The head is the liquid end of a dosing pump. It draws from one hose, delivers to another and comes off for cleaning. Datum: the pump block's front face and the piston's axis, which is horizontal.

- Piston: 20 mm in diameter; its tip moves between 7 and 33 mm in front of the face.
- Sealing parts: O-ring 20 x 2.5, a 1 mm back-up ring, and a guide bush whose nose, 24.1 mm in diameter, stands 2.4 mm out of the face.
- Threads: M4, 11 mm deep, 23 mm left and right. Screws are M4 x 20, with 1.7 mm of washers.
- Two hoses of 4 mm bore lead to check valves 13.6 mm across. Bubbles must leave with the delivered liquid.
- The bench is 24 mm below the axis.
- 1.5 bar in use, 4.4 bar if a line is blocked.
- Water, buffers, detergent, 70% ethanol.
- 400 a year.

Polypropylene bears the liquids, and moulding forms chamber, ports and screw lugs in one piece with no joint to leak. All hollows open along the piston's axis, with a slight taper for release.

The O-ring's seat is 24.2 mm in bore, which squeezes the ring by 16%. Between bush and back-up ring it has 2.8 mm, which the squeezed ring fills, so it cannot shuttle. A wider mouth leads it in.

The chamber narrows from 21.8 to 21.2 mm and never touches the piston. It ends at 33.5 mm, 0.5 mm past the piston's tip, to keep dead volume low. The ports lie 9 mm above and below the axis. The upper one opens near the chamber's top to let bubbles out; the taper rises 0.3 mm toward the seal, so this is to be tested. The 18 mm between the ports clears the valves.

When blocked, each lug carries 101 N, and the flange at the lug's inner edge sees 101 x 5.8/45 = 13 MPa. Lugs 11 mm high leave 7.3 mm of screw in the block.

The part in CadQuery (millimetres):

```python
"""Syringe head. z runs along the piston from the block's front face toward the ports; y is up in use."""

import cadquery as cq

M4_CLEAR = 4.5
DRAFT = 1
HEAD_D, HEAD_L, HEAD_FLANGE, FLANGE_T, EAR_X, EAR_D, EAR_H = 28.6, 36, 37, 4.5, 23, 11.5, 11
PORT_Z, PORT_L, PORT_ROOT, PORT_TIP, PORT_BORE = 9, 11, 6, 4.6, 2.8
CHAMBER_D, CHAMBER_L, GLAND_D, GLAND_MOUTH = 21.8, 33.5, 24.2, (25.5, 1.7)  # a lead-in of 20 degrees to ISO 3601-2
BUSH_NOSE, SEAL_W, BACKUP_T = 2.4, 2.8, 1  # the squeezed O-ring touches both bush and back-up ring, and cannot shuttle
GLAND_L = BUSH_NOSE + SEAL_W + BACKUP_T
EARS = [(-EAR_X, 0), (EAR_X, 0)]
PORTS = [(0, -PORT_Z), (0, PORT_Z)]


def turned(*points):
    """A round body from its (radius, z) outline."""
    return cq.Workplane("XZ").polyline(points).close().revolve(360, (0, 0, 0), (0, 1, 0))


def cones(points, z, r_bottom, r_top, height):
    """Upright cones standing at the points, from height z."""
    cone = cq.Solid.makeCone(r_bottom, r_top, height)
    return cq.Workplane("XY", origin=(0, 0, z)).pushPoints(points).eachpoint(cone)


def syringe_room():
    return (
        turned((0, 0), (GLAND_MOUTH[0] / 2, 0), (GLAND_D / 2 + 0.02, GLAND_MOUTH[1]), (GLAND_D / 2 - 0.02, GLAND_L),
               (CHAMBER_D / 2, GLAND_L), (CHAMBER_D / 2 - 0.3, CHAMBER_L), (0, CHAMBER_L))
        .faces(">Z").edges().fillet(1)
        .union(cones(PORTS, CHAMBER_L - 1, PORT_BORE / 2 + 0.14, PORT_BORE / 2, HEAD_L + PORT_L - CHAMBER_L + 1))
        .union(cones(EARS, 0, M4_CLEAR / 2 + 0.1, M4_CLEAR / 2, EAR_H))
    )


head = (
    turned((0, 0), (HEAD_FLANGE / 2, 0), (HEAD_FLANGE / 2 - 0.1, FLANGE_T), (HEAD_D / 2, FLANGE_T), (HEAD_D / 2 - 0.4, HEAD_L), (0, HEAD_L))
    .edges(cq.selectors.RadiusNthSelector(0) + cq.selectors.RadiusNthSelector(1)).fillet(0.8)
    .union(cq.Workplane("XY").rect(2 * EAR_X, EAR_D - 1).extrude(FLANGE_T, taper=DRAFT))
    .union(cones(EARS, 0, EAR_D / 2, EAR_D / 2 - 0.3, EAR_H))
    .union(cones(PORTS, HEAD_L, PORT_ROOT / 2, PORT_TIP / 2, PORT_L))
    .cut(syringe_room())
)

result = head
```
